The brush deck of a scrubbing robot hangs on two parallel links, one above the other. Design the upright that joins the links' pins to the deck; one stands on each side of the links, so 400 a year. Heights count from the deck's top face. The deck is 6 mm stainless 304 plate. The pins are 12 mm, at 39 and 79 mm, one straight above the other. The links and their bushes are 62.4 mm wide, and the uprights' inner faces stand 64 mm apart.

If the brushes snag, the robot pushes with up to 850 N at floor level, 61 mm below the deck's top, shared by the two uprights. With the deck fully lifted, each upright enters a notch in a frame plate in its own plane: 54 mm wide at 48 mm height, narrowing to 36 mm at 98 mm, where it ends. It is always wet.

A snag of 850 N loads the pins as a couple. Over the 40 mm between them, the lower pin takes 850 × 140 / 40 = 2,975 N and the upper one 2,125 N, half of it in each lug.

A flat plate does this. I use 6 mm stainless 304, the same sheet as the deck, laser-cut and tumbled. Bending peaks at the lower hole: 1,060 N × 40 mm on a section about 47 mm wide, less the hole, gives 20 MPa.

The outline follows the notch. It is 60 mm wide at the deck and tapers to 28 mm at 93 mm height, with 10 mm corners, which leaves 5 mm above it when lifted. The pin holes are 12.3 mm.

At the foot, a 30 mm tab reaches 5 mm into a slot in the deck. It places the lug for welding and stays 1 mm short of the underside. The lug is passivated together with the deck after welding.

The model, in CadQuery:

```python
"""Deck lug, drawn flat. y is the height above the floor; the deck's top face lies at y = 61."""

import cadquery as cq

PLATE = 6
TAB = 30
PIN_HOLE = 12.3
DECK_PIVOT_Z = (100, 140)
DECK_Z = 55
DECK_TOP = DECK_Z + PLATE

top, tab = DECK_PIVOT_Z[1] + 14, TAB / 2
lug = (
    cq.Workplane("XY")
    .polyline([(-30, DECK_TOP), (-tab, DECK_TOP), (-tab, DECK_Z + 1), (tab, DECK_Z + 1), (tab, DECK_TOP), (30, DECK_TOP), (14, top), (-14, top)])
    .close()
    .extrude(PLATE)
    .edges("|Z").edges(">Y")
    .fillet(10)
    .faces(">Z")
    .workplane(origin=(0, 0, 0))
    .pushPoints([(0, z) for z in DECK_PIVOT_Z])
    .hole(PIN_HOLE)
)

result = lug
```
